A thermal fuse sits in a blind hole in the end of a hot jaw, and something must stop it from creeping out. The jaw's end face is 24 mm wide. Measure from the middle of its back edge, x across and y away from the back.

The fuse is at x 6, y 5 mm. Its 4 mm body ends flush with the face, and a 3 mm neck with two mains leads stands out 5 mm. The heater's ceramic plug, 9 mm across, stands out 5 mm at x 0, y 13. An M3 thread is at x -3, y 4. Other fittings begin at y 15.

The jaw reaches 250 °C and the leads carry 220 V. They are tied further along, so only their stiffness pulls on the fuse. The keeper goes on after the fuse is in place. Our yearly need is 600.

The piece touches a 250 °C jaw and lies against a fuse with mains leads, so it should insulate and stand the heat. Rigid mica board does both, and a flat plate needs nothing but cutting.

A 3.2 mm slot lets the fuse's 3 mm neck through but not its 4 mm body, which is caught by 0.4 mm on each side. The slot is open at the edge, so the plate can pass over the leads from the side.

One screw is enough, because a round notch of 9.2 mm fits half round the heater's 9 mm plug and keeps the plate from turning. The screw's hole is 3.4 mm and leaves just over 3 mm of board to the notch.

The outline is 20 x 13 mm. It stays inside the jaw's width and ends at the heater's axis, 2 mm short of the next fittings. At 2 mm thick, it leaves 3 mm of neck out.

CAD program (OpenSCAD, mm):

```openscad
// Fuse keeper. Lies on the jaw's right end, from its back at y = 0 up to the heater, whose ceramic plug keeps it from turning.

$fn = 96;

CLEAR_3 = 3.4;
CORNER = 1;
HEATER_UP = 13;
HEATER_PLUG_D = 9;
PROBE_Y = 6;
PROBE_UP = 5;

// shuts the fuse in by its shoulder
KEEPER_W = 20;
KEEPER_T = 2;
KEEPER_SLOT = 3.2;
KEEPER_SCREW = [-3, 4];

module rounded_rectangle(size, r) {
    offset(r = r) offset(delta = -r) square(size);
}

module slot(length, d) {
    hull()
        for (x = [-length / 2, length / 2])
            translate([x, 0]) circle(d = d);
}

module keeper() {
    linear_extrude(KEEPER_T)
        difference() {
            translate([-KEEPER_W / 2, 0])
                rounded_rectangle([KEEPER_W, HEATER_UP], CORNER);
            translate([0, HEATER_UP]) circle(d = HEATER_PLUG_D + 0.2);
            translate(KEEPER_SCREW) circle(d = CLEAR_3);
            translate([KEEPER_W / 2, PROBE_UP])
                slot(KEEPER_W - 2 * PROBE_Y, KEEPER_SLOT);
        }
}

keeper();
```
